- Keeps water out where an encoder cable enters a motor's rear cover.
- Datum: a flat on the cover, midway between the outlet's two screws, ±9.3 mm across; x runs forward.
- Cover: opening 13 mm along x by 8 mm, centred.
- Outlet: presses from above and stops 0.8 mm off the flat. The recess in its foot reaches from x = -9.9 to 14.7 and ±6.8 mm across.
- Cable: 6.5 mm round, crosses the gasket at x = 1, leaning 36° from square along x.
- The cable comes with a plug of 9.4 x 4.6 mm on its end, which must pass through first.
- IP64. The cable doesn't move in use.
- 20,000 a year.

The whole piece is flat, so it is cut from 1 mm nitrile sheet on a steel-rule die. The outlet squeezes it to 0.8 mm, a fifth. At 23.8 x 12.8 mm it leaves 0.4 mm all round in the recess, where the rubber can spread.

The hole does the harder job. A leaning 6.5 mm cable cuts the sheet in an oval of 8.0 x 6.5 mm. I make the hole an oval of 7.2 x 5.8 mm, so that the rubber grips the jacket all round. The plug's outline is 28 mm long and the hole's 21 mm. The rubber stretches by a third to let the plug through, which nitrile takes, and closes again on the cable.

CAD program (FreeCAD, mm):

```python
"""Encoder gasket. Its oval hole stretches by a third over the lead plug, and seals on the slanting cable"""

import FreeCAD as App
import Part
from FreeCAD import Vector

GASKET_T = 1
SIGNAL_RAIL_Y = 6.8
GASKET_BULGE = 0.4
OUTLET_WALL = 1.8
SIGNAL_TOP = 16.5
SIGNAL_BOTTOM = -11.7
CUFF_AT = 1
CUFF_L = 7.2
CUFF_W = 5.8


def rounded_plate(x_min, x_max, y, radius):
    """A plate as thick as the gasket, from -y to y, with rounded corners."""
    plate = Part.makeBox(x_max - x_min, 2 * y, GASKET_T, Vector(x_min, -y, 0))
    corners = [e for e in plate.Edges if e.BoundBox.ZLength > GASKET_T / 2]
    return plate.makeFillet(radius, corners)


def signal_bed(inset):
    """The recess in the outlet's foot that locates the gasket"""
    return (SIGNAL_BOTTOM + OUTLET_WALL + inset, SIGNAL_TOP - OUTLET_WALL - inset, SIGNAL_RAIL_Y - inset, 1.5 - inset)


SIGNAL_GASKET = signal_bed(GASKET_BULGE)
SIGNAL_WINDOW = (CUFF_AT - CUFF_L / 2, CUFF_AT + CUFF_L / 2, CUFF_W / 2, 2.8)

gasket = rounded_plate(*SIGNAL_GASKET).cut(rounded_plate(*SIGNAL_WINDOW))

result = gasket
Part.show(result)
```
